On a child's walking robot a steel brace ends on each base rail. This part closes the brace's open end and covers the welds next to it, so that nobody catches a foot or hand there.

- Datum: rail top, and the tube's end.
- Rail: 50 wide, 25 high, 2 mm wall; it runs on past the tube's end and may be drilled in its sides.
- Tube: 35 mm diameter, axis 17.5 above the rail top and over its middle. It lies level for 128 mm from its end, then bends upward.
- Weld beads run along both sides of the tube.
- A motor housing passes 65 mm above the rail top; 25 mm must stay free for fingers.
- Load: kicks and knocks only. Indoors, wiped clean.
- It is fitted after welding and painting, from above.
- 120 a year.

With 65 mm overhead and 25 for fingers, 40 mm is left above the rail. The shoe is 39 high: its bore reaches 35.8, which leaves a 3.2 mm roof over the tube.

At 120 a year I print it in ASA. It stands on its closed end, a 12 mm wall, so the bore opens upward and needs no support. The hood covers the tube's end fully, then sweeps down to the rail where the tube is smooth anyway. The bore has 0.8 mm of air round the tube, and runs down to the rail 36.6 mm wide. The weld beads lie in the grooves under the tube's flanks, where the bore clears them by itself, and the gap that stays there takes nothing thicker than 6.5 mm. Widening the inside to the rail's full width for the beads, up to 15 mm, would leave a pocket on each side of the tube, open toward the bend, about 53 mm deep and wide enough for an 11 mm finger: a child's finger could be caught there.

Two skirts, 2.8 mm thick and 21 deep, straddle the rail with 0.2 mm on each side. The underside is open, so the shoe drops on from above. Four tapping screws through the skirts hold it in the rail's side walls.

The model, in FreeCAD:

```python
"""Brace shoe."""

import FreeCAD as App
import Part
from FreeCAD import Vector

PX = Vector(1, 0, 0)
PY = Vector(0, 1, 0)
RAIL_W = 50
RAIL_H = 25
BRACE_D = 35
SHOE_L = 170
SHOE_ARCH = 49
SHOE_W = 56
SHOE_H = 39
SHOE_SCREWS = (13, 154)
SHOE_SWEEP = [(SHOE_ARCH, 31), (89, 10), (135, 0)]  # the hollow edge from the arch down to the rail


def make_brace_shoe():
    """Closes the brace's end; z = 0 is the rail's top, and x = 0 the outside of the closed end. The tube's end lies at x = 26.8."""
    skirt = RAIL_H - 4
    shoe = Part.makeBox(SHOE_L, SHOE_W, SHOE_H + skirt, Vector(0, -SHOE_W / 2, -skirt))
    top_edges = [e for e in shoe.Edges
                 if abs(e.CenterOfMass.z - SHOE_H) < 0.01 and abs(e.CenterOfMass.y) > 1]
    shoe = shoe.makeFillet(25, top_edges)

    sweep = [Vector(x, -SHOE_W, z) for x, z in SHOE_SWEEP]
    arc = Part.Arc(*sweep).toShape()
    outline = Part.makePolygon([
        sweep[-1],
        Vector(SHOE_L, -SHOE_W, 0),
        Vector(SHOE_L, -SHOE_W, SHOE_H),
        Vector(SHOE_ARCH, -SHOE_W, SHOE_H),
        sweep[0],
    ])
    hollow = Part.Face(Part.Wire([arc] + outline.Edges)).extrude(PY * (2 * SHOE_W))
    shoe = shoe.cut(hollow)

    rail_w = RAIL_W + 0.4
    shoe = shoe.cut(Part.makeBox(3 * SHOE_L, rail_w, RAIL_H, Vector(-1.5 * SHOE_L, -rail_w / 2, -RAIL_H)))

    # clears the weld beads too; any wider, it would let a finger in beside the tube
    x = 12
    r = (BRACE_D + 1.6) / 2
    h = BRACE_D / 2
    slot = Part.Wire([
        Part.LineSegment(Vector(x, r, -h), Vector(x, r, h)).toShape(),
        Part.Arc(Vector(x, r, h), Vector(x, 0, h + r), Vector(x, -r, h)).toShape(),
        Part.LineSegment(Vector(x, -r, h), Vector(x, -r, -h)).toShape(),
        Part.Arc(Vector(x, -r, -h), Vector(x, 0, -h - r), Vector(x, r, -h)).toShape(),
    ])
    shoe = shoe.cut(Part.Face(slot).extrude(PX * SHOE_L))

    for x in SHOE_SCREWS:
        shoe = shoe.cut(Part.makeCylinder(4.5 / 2, SHOE_W, Vector(x, -SHOE_W / 2, -RAIL_H / 2), PY))
    return shoe.removeSplitter()


result = make_brace_shoe()
Part.show(result)
```
